This part fixes a cabinet hinge to the edge of a 19 mm face frame and guides a sliding carrier. Datum: screw centre on the frame's edge; x toward the door, z away from the wood.

- One No. 8 pan-head screw, with 2 mm of height adjustment each way.
- The carrier is a channel 17.0 mm wide inside. Its roof is at z 4.8 behind x −5.5, rising to 10.3 at x 8. It slides from −0.6 to +2.9 mm in x; its front wall comes back to x 16.7.
- Cross pins, 2.2 mm: one stays at x 8.5, z 3.6; one moves with the carrier from x 14.0, z 6.2.
- A vertical 3.6 mm cam peg at x −10.35, riveted from below with springy friction, sweeps 1.75 mm to each side.
- The pivot lies at x 19.7 to 23.2, z −10.2 to −5.0; the door's corner sweeps 9.4 mm round it.
- Load at the pivot: 75 N sideways, 35 N along x.
- 2,000,000 a year.

The door turns the part about its screw with up to 75 N × 23.2 mm = 1.7 N m, so tabs 19.4 mm apart embrace the frame. The front one is only 1.4 mm long, to clear the door's corner at every setting.

I blank it from 1 mm DC01 and form it in a transfer die, then carbonitride and nickel plate it. The screw seat is sunk 0.4 mm to lie on the wood, so the screw clamps solid metal. Its 6 by 10.8 mm slot gives the height travel, and four dimples bite 0.2 mm into the frame.

Two side walls, 16.8 mm over their outsides, leave 0.1 mm each side in the channel. Each ends in an open fork for the moving pin. A loop of the front tab wraps the fixed pin.

At the rear a shelf rises to z 4.6. Two 0.2 mm ribs on it carry the channel, so riveting the cam bows the sheets and keeps them sprung. A cross slot 3.7 mm wide takes the peg.

CAD program (CadQuery, mm):

```python
"""Base."""

from math import cos, copysign, radians, sin, sqrt, tan
import cadquery as cq


def mirrored(half):
    """A whole outline from its corners on the +y side."""
    return half + [(x, -y, *radius) for x, y, *radius in reversed(half)]


DOOR_EDGE, DOOR_GAP = 20, 4.6  # door's edge to the bore's centre, and door to frame
OVERLAY, FRAME_T = 14.3, 19.4  # 9/16 inch overlay; the tabs pass over a standard 3/4 inch face frame
PIVOT = cq.Vector(-12.8, 0, 4.8)  # so placed that a square-edged 19 mm door opens fully and clears the frame
PLAY, FIT = 0.2, 0.1  # between sheets that slide, and in the pivot and the cams
CUP_DEPTH = 10.8
GUIDE_D = 2.2
GUIDE_HOLE = GUIDE_D + PLAY
DEPTH_PEG = 3.6
DEPTH_RANGE = (-0.5 - FIT, 2.8 + FIT)
RIB_W, RIB_H = 1.2, 0.2
DEPTH_THROW = (DEPTH_RANGE[1] - DEPTH_RANGE[0]) / 2
DEPTH_MIDDLE = sum(DEPTH_RANGE) / 2
ARM_BACK = -1.6
CARRIER_AT = PIVOT + cq.Vector(ARM_BACK - RIB_H, 0, OVERLAY - DOOR_EDGE - PIVOT.x)
CARRIER_T = 1.2
CARRIER_W = 19.4
REAR_H = 6
FACE_FOOT = 3.2
DEPTH_CAM_X = -30
FRONT_PIN = cq.Vector(-4.5, 0, 6.2)
BASE_AT = cq.Vector(PIVOT.x - (CUP_DEPTH - PIVOT.z) - DOOR_GAP - FRAME_T / 2, 0, CARRIER_AT.z)
BASE_X = BASE_AT.x - CARRIER_AT.x
BASE_T, BEND_R = 1, 0.5
BASE_W, SLOT_L, SLOT_W = CARRIER_W - 2 * CARRIER_T - PLAY, 10.8, 6  # the slot takes a No. 8 pan-head wood screw, and sets the door's height
SEAT_D, SEAT_H, SEAT_END, SEAT_R, SHELF_W, LOOP_W, RISER_X = 12.8, 0.4, 5.5, 2, 10, 7, -6.2
DIMPLES, DIMPLE_D, DIMPLE_H = mirrored([(-6.8, 7.2), (5.6, 5.9)]), 1.5, 0.6
SHELF_END, FLOOR_END, FRONT_TAB_L, REAR_TAB_L = -14.5, 11, 1.4, 3  # the door's corner swings past the front tab
SHELF_H, SHELF_RIB_Y, SHELF_RIB_L = REAR_H - CARRIER_T - RIB_H, 4.3, 5
WALL_X, WALL_H, WALL_NOSE = (-4, DEPTH_RANGE[0] - CARRIER_T - FIT - BASE_X), (2.8, 9.1), 2.5  # the walls end just behind the carrier's face
REAR_PIN = cq.Vector(FRAME_T / 2 - GUIDE_HOLE / 2, 0, 3.6)
FOLD = BEND_R + BASE_T
FLOOR_Y, HEEL_Y = BASE_W / 2 - FOLD, BASE_W / 2 - PLAY
LOOP_PATH = [FRAME_T / 2 - GUIDE_HOLE - FOLD - SEAT_END, (BEND_R, 90), REAR_PIN.z - FOLD, (GUIDE_HOLE / 2, -180), REAR_PIN.z + FRONT_TAB_L]
SHELF_PATH = [-RISER_X - BEND_R - SEAT_END, (BEND_R, -90), SHELF_H - 2 * FOLD, (BEND_R, 90), RISER_X - FOLD - SHELF_END]
TAB_PATH = [(BEND_R, 90), REAR_TAB_L + SEAT_H - BEND_R]
FORK_X = FRONT_PIN.x - BASE_X + DEPTH_RANGE[0] - PLAY - GUIDE_HOLE / 2  # each wall ends in a fork for the front pin
FORK_Z = [FRONT_PIN.z + way * (GUIDE_HOLE + PLAY) / 2 for way in (-1, 1)]
WALL = [(FLOOR_END, SEAT_H + FOLD), (WALL_X[1] - WALL_NOSE, FACE_FOOT), (WALL_X[1], FACE_FOOT, BEND_R),
        (WALL_X[1], FORK_Z[0]), *[(FORK_X, z, GUIDE_HOLE / 2) for z in FORK_Z], (WALL_X[1], FORK_Z[1]),
        (WALL_X[1], WALL_H[1], BEND_R), (WALL_X[1] - WALL_NOSE, WALL_H[1], FOLD), (WALL_X[0], WALL_H[0])]
BASE_SIDE = [(SHELF_END, -REAR_TAB_L), (FLOOR_END, -REAR_TAB_L), *WALL, (-SEAT_END, REAR_H), (SHELF_END, REAR_H)]
DEPTH_SLOT_X = DEPTH_CAM_X - BASE_X + DEPTH_MIDDLE


def rounded(outline):
    """A polygon with a fillet at each corner that has a radius."""
    points = [corner[:2] for corner in outline]
    shape = cq.Sketch().polygon(points + points[:1])
    for x, y, *radius in outline:
        if radius:
            shape = shape.vertices(cq.NearestToPointSelector((x, y, 0))).fillet(radius[0]).reset()
    return shape


def strip(view, start, heading, path, thickness):
    """The edge view of a bent strip whose middle follows a path, drawn on a workplane."""
    (x, y), way = start, radians(heading)
    runs = []  # whether it bends, and its start, middle and end
    for step in path:
        stations = [(x, y, way)]
        bent = isinstance(step, tuple)
        if bent:
            turn = radians(step[1])
            radius = copysign(step[0] + thickness / 2, turn)
            centre_x, centre_y = x - radius * sin(way), y + radius * cos(way)
            for angle in (way + turn / 2, way + turn):
                stations.append((centre_x + radius * sin(angle), centre_y - radius * cos(angle), angle))
        else:
            for length in (step / 2, step):
                stations.append((x + length * cos(way), y + length * sin(way), way))
        x, y, way = stations[-1]
        runs.append((bent, *stations))

    def beside(station, side):
        x, y, way = station
        return x - side * thickness / 2 * sin(way), y + side * thickness / 2 * cos(way)

    view = view.moveTo(*beside(runs[0][1], 1))
    for bent, first, middle, last in runs:
        end = beside(last, 1)
        view = view.threePointArc(beside(middle, 1), end) if bent else view.lineTo(*end)
    view = view.lineTo(*beside(runs[-1][3], -1))
    for bent, first, middle, last in reversed(runs):
        end = beside(first, -1)
        view = view.threePointArc(beside(middle, -1), end) if bent else view.lineTo(*end)
    return view.close()


def side_view(width, y=0):
    """A workplane from which a side view is extruded to a width about y."""
    return cq.Workplane("XZ", origin=(0, y + width / 2, 0))


def ribs(x, z, y, length):
    """Two low ribs that stand at a height z, along x."""
    top = RIB_W / 2 - RIB_H / tan(radians(30))
    pair = cq.Workplane("YZ", origin=(x - length / 2, 0, z))
    for middle in (y, -y):
        pair = pair.polyline([(middle - RIB_W / 2, 0), (middle + RIB_W / 2, 0), (middle + top, RIB_H), (middle - top, RIB_H)]).close()
    return pair.extrude(length)


def seat_form(below):
    """The hollow of the screw seat, so far below its upper face. The seat lies on the wood, so the screw clamps solid metal."""
    reach = SEAT_D / 2 + SEAT_R  # from the seat's centre to the centres of its corner fillets
    shelf_cy, loop_cy = SHELF_W / 2 + SEAT_R, LOOP_W / 2 + SEAT_R
    shelf_cx, loop_cx = -sqrt(reach**2 - shelf_cy**2), sqrt(reach**2 - loop_cy**2)
    sections = []
    for rise in (0, SEAT_H + BEND_R / 4):
        grow = rise + below * tan(radians(45 / 2))
        shelf_y, loop_y = SHELF_W / 2 + grow, LOOP_W / 2 + grow
        part = (SEAT_D / 2 + grow) / reach
        sections.append(
            cq.Workplane("XY", origin=(0, 0, BASE_T - below + rise))
            .moveTo(-FRAME_T / 2, -shelf_y)
            .lineTo(-FRAME_T / 2, shelf_y)
            .lineTo(shelf_cx, shelf_y)
            .tangentArcPoint((shelf_cx * part, shelf_cy * part), relative=False)
            .tangentArcPoint((loop_cx * part, loop_cy * part), relative=False)
            .tangentArcPoint((loop_cx, loop_y), relative=False)
            .lineTo(FRAME_T / 2, loop_y)
            .lineTo(FRAME_T / 2, -loop_y)
            .lineTo(loop_cx, -loop_y)
            .tangentArcPoint((loop_cx * part, -loop_cy * part), relative=False)
            .tangentArcPoint((shelf_cx * part, -shelf_cy * part), relative=False)
            .tangentArcPoint((shelf_cx, -shelf_y), relative=False)
            .close()
            .val()
        )
    return cq.Workplane(obj=cq.Solid.makeLoft(sections, True))


def dimples(z):
    """Cones that point down from a height z."""
    cone = cq.Solid.makeCone(DIMPLE_D / 2, DIMPLE_D / 2 - DIMPLE_H, DIMPLE_H, cq.Vector(0, 0, 0), cq.Vector(0, 0, -1))
    return (
        cq.Workplane("XY", origin=(0, 0, z))
        .pushPoints(DIMPLES)
        .eachpoint(lambda place: cone.moved(place), useLocalCoordinates=True)
    )


def base_shell():
    """The base as formed, before it is trimmed and pierced."""
    tab_x, tab_y, loop_y = BEND_R - FRAME_T / 2, SHELF_W / 2 + BASE_T, LOOP_W / 2 + BASE_T
    seat_z, floor_z = BASE_T / 2, SEAT_H + BASE_T / 2
    wall = strip(
        cq.Workplane("YZ", origin=(WALL_X[0], 0, 0)), (FLOOR_Y, floor_z), 0, [(BEND_R, 90), WALL_H[1] - FOLD], BASE_T
    ).extrude(WALL_X[1] - WALL_X[0])
    floor = rounded(mirrored([(FLOOR_END, FLOOR_Y), (WALL_X[0] - BEND_R, FLOOR_Y, BEND_R), (WALL_X[0] - FOLD, HEEL_Y, BEND_R), (tab_x, HEEL_Y)]))
    shell = (
        cq.Workplane("XY", origin=(0, 0, SEAT_H))
        .placeSketch(floor)
        .extrude(BASE_T)
        .union(seat_form(BASE_T))
        .cut(seat_form(0))
    )
    for outline in (  # the loop and the shelf are cut free from the floor
        [(SEAT_END, loop_y, BASE_T), (FRAME_T, loop_y)],
        [(-SEAT_END, tab_y, BEND_R), (-FRAME_T, tab_y)],
    ):
        shell = shell.cut(cq.Workplane("XY").placeSketch(rounded(mirrored(outline))).extrude(REAR_H))
    shell = shell.union(dimples(SEAT_H)).cut(dimples(SEAT_H + BASE_T))  # dimples that bite the wood
    shell = shell.union(strip(side_view(LOOP_W), (SEAT_END, seat_z), 0, LOOP_PATH, BASE_T).extrude(LOOP_W))  # over the rear pin and down the frame's front
    shell = shell.union(strip(side_view(SHELF_W), (-SEAT_END, seat_z), 180, SHELF_PATH, BASE_T).extrude(SHELF_W))  # up to the depth cam
    # the carrier slides on these ribs
    shell = shell.union(ribs(DEPTH_SLOT_X, SHELF_H, SHELF_RIB_Y, SHELF_RIB_L))
    shell = shell.cut(ribs(DEPTH_SLOT_X, SHELF_H - BASE_T, SHELF_RIB_Y, SHELF_RIB_L))
    tab_w = HEEL_Y - tab_y
    for side in (1, -1):  # tabs behind the frame
        view = side_view(tab_w, side * (HEEL_Y + tab_y) / 2)
        shell = shell.union(strip(view, (tab_x, floor_z), 180, TAB_PATH, BASE_T).extrude(tab_w))
    return shell.union(wall).union(wall.mirror("XZ"))


base = base_shell().intersect(side_view(2 * BASE_W).placeSketch(rounded(BASE_SIDE)).extrude(2 * BASE_W))
base = base.cut(cq.Workplane("XY").slot2D(SLOT_L, SLOT_W, 90).extrude(REAR_H))
base = base.cut(  # for the depth cam's peg
    cq.Workplane("XY")
    .center(DEPTH_SLOT_X, 0)
    .slot2D(2 * DEPTH_THROW + PLAY + DEPTH_PEG + FIT, DEPTH_PEG + FIT, 90)
    .extrude(REAR_H)
)
base = base.cut(  # for the rear pin
    side_view(2 * BASE_W).center(REAR_PIN.x, REAR_PIN.z).circle(GUIDE_HOLE / 2).extrude(2 * BASE_W)
)

result = base
```
